A swinging arm on a rescue robot turns on a hollow sleeve, and this part holds the sleeve's bearings in the robot's side plate. Take z = 0 at the plate's inner face, outward positive.

The plate is 6 mm thick, with a 66 mm bore and six M4 threads on a 74 circle. The bearings are thin ones, 45 x 58 x 7, with a rubber seal on both sides (6809-2RS). The sleeve has a shoulder at z = 0 and a circlip against the outer inner ring at z = 19, so the pair must fill that length. The arm's face is at z = 23.5.

The arm moves at 4 rpm at most. A hard blow puts 426 N on it at z = 50.5, across the axis, and the chain that holds the arm then pulls on the sleeve with 1.4 kN at z = -5. Mud and water get at the outside. 40 a year.

The bearings' middles are only 12 mm apart and both loads lie outside them, so they are levered up: at worst (1.4 x 20.5 + 0.426 x 35) / 12 = 3.6 kN on the inner one. Both seats therefore have to be truly in line, which turning gives. The material is 6061, painted on the outside.

The seats are 57.99 mm, a light press fit, and 7 deep at each end. Between them a rib 5 mm long, bored to 55, stops both outer rings. The whole part is 19 mm long and fills the space from shoulder to circlip.

A 65.95 mm spigot centres it in the plate and reaches through to the inner face. The wall round the bearings is 4 mm. An 82 mm flange, 4 thick, lies on the plate's outer face and takes six M4 screws, so the housing goes on from outside.

The part in FreeCAD (millimetres):

```python
"""Bearing housing. z runs outward from the robot's middle plane: the plate's inner face, z = 0 in the brief, is at z = 102.5 here."""

import math
import FreeCAD as App
import Part
from FreeCAD import Vector

CLEAR = {2.5: 2.9, 3: 3.4, 4: 4.5, 5: 5.5, 6: 6.6}
EDGE, SLIP = 0.4, 0.05  # lead-in chamfer; play of a spigot, taken off the shaft
SIDE_IN = 102.5
SIDE_T = 6
SIDE_OUT = SIDE_IN + SIDE_T
SWING_BEARING = (45, 58, 7)  # ISO 15: 6809
BORE_GRIP = 0.01
SWING_SEAT = SWING_BEARING[1] - BORE_GRIP
HOUSING_D, HOUSING_FLANGE, HOUSING_FLANGE_T, HOUSING_PCD, HOUSING_TO, HOUSING_RIB = 66, 82, 4, 74, 121.5, 55


def polar(r, angle):
    return r * math.cos(math.radians(angle)), r * math.sin(math.radians(angle))


def circle_of(d, count, first=0):
    return [polar(d / 2, first + 360 * k / count) for k in range(count)]


def lathe_section(outside, inside):
    """The half section (r, z) of a turned piece. Each side is z, d, z, d, ..., z; outside edges get their lead-in."""
    stairs = lambda s: [(s[k] / 2, s[k + j]) for k in range(1, len(s), 2) for j in (-1, 1)]
    points = stairs(outside) + stairs(inside)[::-1]
    section = []
    for a, b, c in zip(points[-1:] + points, points, points[1:] + points[:1]):
        la, lc = math.dist(a, b), math.dist(b, c)
        if b[0] and min(la, lc) > 2.4 * EDGE and (b[0] - a[0]) * (c[1] - b[1]) > (b[1] - a[1]) * (c[0] - b[0]):
            section += [tuple(v + (w - v) * EDGE / l for v, w in zip(b, p)) for p, l in ((a, la), (c, lc))]
        else:
            section.append(b)
    return section


UP = Vector(0, 0, 1)
HOUSING_SCREWS = circle_of(HOUSING_PCD, 6, 30)
HOUSING_SECTION = lathe_section(
    (SIDE_IN, HOUSING_D - SLIP, SIDE_OUT, HOUSING_FLANGE, SIDE_OUT + HOUSING_FLANGE_T, HOUSING_D, HOUSING_TO),
    (SIDE_IN, SWING_SEAT, SIDE_IN + SWING_BEARING[2], HOUSING_RIB, HOUSING_TO - SWING_BEARING[2], SWING_SEAT, HOUSING_TO))
HOUSING_HOLES = [Part.makeCylinder(CLEAR[4] / 2, HOUSING_FLANGE_T, Vector(x, y, SIDE_OUT), UP) for x, y in HOUSING_SCREWS]

points = [Vector(r, 0, z) for r, z in HOUSING_SECTION]
profile = Part.Face(Part.makePolygon(points + points[:1]))
body = profile.revolve(Vector(0, 0, 0), UP, 360)

result = body.cut(HOUSING_HOLES)
Part.show(result)
```
